A 4 mm aluminium plate carries a vacuum gripper beside a robot's tool flange and is too limp alone, as a 62 × 64 mm camera window at (71, 0) cuts into it. This part runs round the plate's edge and stiffens it. With the flange's axis as origin, the outline has its corners at (−40, −30), (82, −53), (165, −5), (308, 14), (308, 118), (165, 106), (90, 64) and (−40, 44), rounded to 36, 80, 120, 46, 46, 100, 80 and 36 mm. Gripper and case weigh 4 kg and hang at (268, 70). The gripper's housing, which reaches past the plate's edge, begins 41 mm below the plate's top. Its cable plug, 13 mm in diameter, passes under that edge at x = 268, with its axis 33.5 mm below the top. A spare M6 fixing is wanted at the tail, at y = 6.5, 18 mm below the top. Hands grip the edges; 1,000 a year.

Height is what stiffens a thin plate, so the wall stands on edge: a strip 25 mm high and 2 mm thick. At the window's end nearest the flange, 4 × 9.81 × 0.228 = 8.9 N m must pass. The two walls there have a second moment of 2 × 2 × 25³ / 12 = 5,210 mm⁴, against some 220 for what is left of the plate. Alone they would see 21 MPa.

Alloy 5052-H32 bends and welds well. The strip is laser cut, rolled to the outline, closed with one weld and then welded round the plate. The smallest radius of 36 mm is gentle for 2 mm sheet.

The wall starts level with the plate's top and ends 16 mm above the gripper's housing. The gripper's plug sets its height. The plug's top lies 33.5 − 6.5 = 27 mm down, so a 27 mm wall would see only 18 MPa but touch it, with nothing left for paint or for the weld's warp. At 25 mm the wall clears the plug by 2 mm, and a 12 mm washer under the spare screw, which reaches 24 mm down, still finds its seat. Both lower edges and the outer upper one are chamfered 0.5 mm for hands; the fourth stays square, in the weld. The 6.6 mm hole for the spare screw lies in the short flat at the tail.

The model, in OpenSCAD:

```openscad
// Bracket wall. Three of its edges are broken; the fourth lies in the weld.

$fn = 360;

CLEARANCE = 6.6;  // M6
EDGE_BREAK = 0.5;
BRACKET_WALL = 2;
BRACKET_HEIGHT = 25;  // ends 2 above the gripper's plug
BRACKET_CORNERS = [
    [-40, -30, 36], [82, -53, 80], [165, -5, 120], [308, 14, 46],
    [308, 118, 46], [165, 106, 100], [90, 64, 80], [-40, 44, 36]
];  // x, y, radius
TAIL_SCREW_AT = [6.5, -18];
eps = 0.01;

function corner(k) =
    let (c = BRACKET_CORNERS[(k + len(BRACKET_CORNERS)) % len(BRACKET_CORNERS)])
    [c[0], c[1]];

// The rounded outline, counterclockwise, as pairs of a point and its outward normal.
function bracket_outline() = [
    for (k = [0 : len(BRACKET_CORNERS) - 1])
        let (
            here = corner(k),
            before = here - corner(k - 1),
            after = corner(k + 1) - here,
            turn = atan2(cross(before, after), before * after),
            start = atan2(before[1], before[0]) - 90,
            radius = sign(turn) * BRACKET_CORNERS[k][2],  // negative in a hollow corner
            middle = start + turn / 2,
            centre = here - radius / cos(turn / 2) * [cos(middle), sin(middle)],
            steps = ceil(abs(turn) * $fn / 360)
        )
        for (i = [0 : steps])
            let (a = start + turn * i / steps, normal = [cos(a), sin(a)])
            [centre + radius * normal, normal]
];

// Carries a section of (distance outward, z) around the outline.
module bracket_hoop(section) {
    path = bracket_outline();
    n = len(path);
    m = len(section);
    polyhedron(
        points = [
            for (p = path, s = section)
                let (q = p[0] + s[0] * p[1])
                [q[0], q[1], s[1]]
        ],
        faces = [
            for (i = [0 : n - 1], j = [0 : m - 1])
                let (next_i = (i + 1) % n, next_j = (j + 1) % m)
                [i * m + j, i * m + next_j, next_i * m + next_j, next_i * m + j]
        ],
        convexity = 10
    );
}

// a spare fixing point in the wall behind the wrist
module tail_screw() {
    translate([BRACKET_CORNERS[0][0] - BRACKET_WALL - eps, TAIL_SCREW_AT[0], TAIL_SCREW_AT[1]])
        rotate([0, 90, 0])
            cylinder(d = CLEARANCE, h = BRACKET_WALL + 2 * eps);
}

difference() {
    bracket_hoop([
        [BRACKET_WALL - EDGE_BREAK, -BRACKET_HEIGHT],
        [BRACKET_WALL, -BRACKET_HEIGHT + EDGE_BREAK],
        [BRACKET_WALL, -EDGE_BREAK],
        [BRACKET_WALL - EDGE_BREAK, 0],
        [0, 0],
        [0, -BRACKET_HEIGHT + EDGE_BREAK],
        [EDGE_BREAK, -BRACKET_HEIGHT]
    ]);
    tail_screw();
}
```
